A vehicle's winch stands on a steel shelf in front of its upright bow. This part joins the shelf to the bow.

Datum: the shelf's top face (z = 0), the centre line, and the bow's outer face.
- Shelf: 6 mm steel, 470 mm wide, with side cheeks down to z = -61. Two 10 mm gussets at y = ±100 run down to z = -87. All are joined to this part for good.
- Bow: aluminium, backed inside, with M12 studs at y = ±60 and ±180, z = -33 and 17. Nuts go on from outside.
- The bow is flat up to z = 39. A tow jaw's plate reaches up to z = -99.
- Load: 15.6 kN of rope pull, 253 mm out from the bow at z = 33, from level to 30 degrees down.
- Wet, outdoors. 60 a year.

With the rope 30 degrees down, the pull tips the shelf forward and the upper studs hold it. How far down the plate bears on the bow settles their load. Its heel reaches z = -91, as low as the tow jaw allows with 8 mm to spare. The moment about it is 13.5 kN x 124 mm + 7.8 kN x 253 mm = 3.65 kN m, so each upper stud takes about 6.6 kN. A plate that ended with the cheeks, at z = -61, would raise that to 9.2 kN.

It is S235, like the shelf it is welded to, laser-cut from 10 mm plate. An upper stud's pull acts 17 mm above the shelf: over a strip 120 mm wide that gives 56 MPa.

The holes are 14.5 mm, to forgive eight welded studs. The plate is 482 mm wide, which leaves 6 mm beside each cheek for the weld, and its lower corners are cut away.

CAD program (build123d, mm):

```python
"""Shelf back. The shelf's flange; its heel bears on the bow just over the tow jaw.
Drawn in its place on the vehicle: the bow's outer face is at x = -900, with the shelf toward -x, and the shelf's top face is at z = 611."""

from build123d import *

X, Y, Z = Vector(1, 0, 0), Vector(0, 1, 0), Vector(0, 0, 1)
CLEAR = {3: 3.4, 4: 4.5, 5: 5.5, 6: 6.6, 8: 9, 10: 11, 12: 13.5, 16: 17.5}


def grid(xs, ys):
    return [(x, y) for x in xs for y in ys]


def row(count, pitch, middle=0):
    return [middle + (k - (count - 1) / 2) * pitch for k in range(count)]


HULL_X = 900
WINCH_SEAT = 619
SHELF_Y = 235
SHELF_BOTTOM = 550
FAIRLEAD_PLATE_T = 8
SHELF_Z = WINCH_SEAT - FAIRLEAD_PLATE_T
SHELF_COLUMNS, SHELF_ROWS, GUSSET_Y = row(4, 120), (578, 628), 100  # one row of bolts under the shelf and one over it
SHELF_BOLTS = grid(SHELF_COLUMNS, SHELF_ROWS)
SHELF_BACK_T = 10
SHELF_BACK_Z = (520, 645)


def at(origin, z=Z, x=None):
    """A plane by its origin and normal."""
    return Plane(origin=origin, x_dir=x, z_dir=z)


def end_view(x):
    """The plane at x that carries (y, z); its normal is +x."""
    return at((x, 0, 0), X, Y)


def outline(points, plane=Plane.XY):
    """A polygon; a third number rounds that corner."""
    with BuildSketch(plane) as sketch:
        Polygon(*[p[:2] for p in points], align=None)
        for p in points:
            if len(p) > 2:
                fillet(sketch.vertices().sort_by_distance((*p[:2], 0))[0], p[2])
    return sketch.sketch


def discs(plane, points, d):
    with BuildSketch(plane) as sketch:
        with Locations(*points):
            Circle(d / 2)
    return sketch.sketch


def cut(sketch, depth):
    """Cuts a sketch into the piece, against its normal."""
    extrude(sketch, amount=-depth, mode=Mode.SUBTRACT)


def drill(plane, points, d, depth):
    cut(discs(plane, points, d), depth)


low, high = SHELF_BACK_Z
half = [(GUSSET_Y + 40, low, 10), (SHELF_Y + 6, SHELF_BOTTOM - 6, 6), (SHELF_Y + 6, SHELF_Z + 6, 6), (SHELF_COLUMNS[-1] + 20, high, 10)]
with BuildPart() as back:
    extrude(outline(half + [(-y, z, r) for y, z, r in reversed(half)], end_view(-HULL_X)), amount=-SHELF_BACK_T)
    drill(end_view(-HULL_X), SHELF_BOLTS, CLEAR[12] + 1, SHELF_BACK_T)

result = back.part
```
